Please design a fixed guide that closes the yarn mouth of a warp tying machine behind the threads, so that slack yarn can't slide back among the levers.

It mounts on the inner face of the left side plate, which has a 3.4 mm hole. Measure from that hole. The mouth in the plate runs from 23 to 56 mm below it and reaches 17 mm behind it. The threads cross the mouth from left to right and normally stay at least 11 mm ahead of the hole, about 39 mm below. They may push the guide back with 2 N.

Three moving parts pass near its lower end. A presser foot, 3.5 to 4.7 mm right of the plate, rises to 50.3 mm below the hole. A lease tube runs front to back above it, centred 5.9 mm right, with its underside 46.2 mm below. The flange that carries this tube slides forward behind the guide, to 6 mm behind the hole. A fixed blade, 8 to 9 mm right of the plate, rises to 54 mm below the hole and reaches 4 mm behind it.

Yarn must not snag or find rust. Quantity: 300 a year.

What is wanted is a smooth finger across the mouth that dodges three moving parts and a fixed blade. I cut and bend it from 1 mm stainless 304, which stays free of rust where yarn rubs the oil away. Cut square, with no radius at all, the strip's edges and its free end would snag yarn, so they all have a radius of 0.3 mm and are polished.

A tab of 9 x 8 mm takes one M3 screw in a 3.2 mm hole. From it a strip 3.5 mm wide hangs down along the plate, with its front edge 1.5 mm behind the hole, well behind the threads' normal place.

At 47.5 mm below the hole the strip turns right and slopes gently down. It passes between the lease tube and the raised presser foot, with about 1 mm to the foot. Beyond the foot it turns down again and ends 55.5 mm below the hole, near the bottom of the mouth. There it has about 1 mm to the blade on its left and 1 mm to the flange behind it, so the strip is held upright while its screw is tightened.

The yarn pushes on the strip's edge, its stiff way. At 35 mm below the tab, 2 N moves it 2 x 35³ / (3 x 193,000 x 3.4) = 0.04 mm.

The model, in CadQuery:

```python
"""Thread guide, placed as in the machine: x runs to the right, y to the rear and z up.

The side plate's hole is at y = 8, z = 121, and the plate's inner face at x = 23.
"""

from math import atan2, cos, degrees, radians, sin

import cadquery as cq

LEFT_PLATE_X, RIGHT_PLATE_X, PLATE_T = 20, 52, 3
GUIDE_SCREW = (8, 121)
THREAD_GUIDE_Y = (9.5, 13)


def polar(r, angle, about=(0, 0)):
    return about[0] + r * cos(radians(angle)), about[1] + r * sin(radians(angle))


def heading(a, b):
    return degrees(atan2(b[1] - a[1], b[0] - a[0]))


def band(t, *path):
    """The corners of bent sheet, t thick, about its middle line; a corner's third figure is its radius."""
    ways = [heading(a, b) for a, b in zip(path, path[1:])]
    sides = {1: [], -1: []}
    for point, come, go in zip(path, ways[:1] + ways, ways + ways[-1:]):
        bend = (go - come + 180) % 360 - 180
        for side, corners in sides.items():
            place = polar(side * t / 2 / cos(radians(bend / 2)), come + bend / 2 + 90, point)
            corners.append((*place, point[2] - side * t / 2 * (1 if bend > 0 else -1)) if len(point) > 2 else place)
    return [*sides[1], *reversed(sides[-1])]


INNER_X = (LEFT_PLATE_X + PLATE_T, RIGHT_PLATE_X)


def make_thread_guide():
    x = INNER_X[0] + 0.5
    y0, y1 = THREAD_GUIDE_Y

    # bent strip, sharp first and then rounded at its bends
    corners = band(1, (x, 125), (x, 73.5, 2), (31, 71.5, 3), (34.5, 65.5))
    guide = (
        cq.Workplane("XZ", origin=(0, y0, 0))
        .polyline([corner[:2] for corner in corners])
        .close()
        .extrude(y0 - y1)
    )
    for corner in corners:
        if len(corner) > 2:
            u, v, r = corner
            middle = (u, (y0 + y1) / 2, v)
            guide = guide.edges("|Y").edges(cq.selectors.NearestToPointSelector(middle)).fillet(r)

    # the strip's edges and free end, rounded and polished so that yarn can't snag
    guide = guide.faces("|Y or <Z").edges("not >Z").fillet(0.3)

    # screw tab; it ends inside the strip, whose rear edges stay round to the top
    tab = cq.Workplane("XY", origin=(x - 0.5, 4, 117)).box(1, (y0 + y1) / 2 - 4, 125 - 117, centered=False)
    screw = cq.Workplane("YZ", origin=(x, 0, 0)).moveTo(*GUIDE_SCREW).circle(3.2 / 2).extrude(2, both=True)
    return guide.union(tab).cut(screw)


result = make_thread_guide()
```
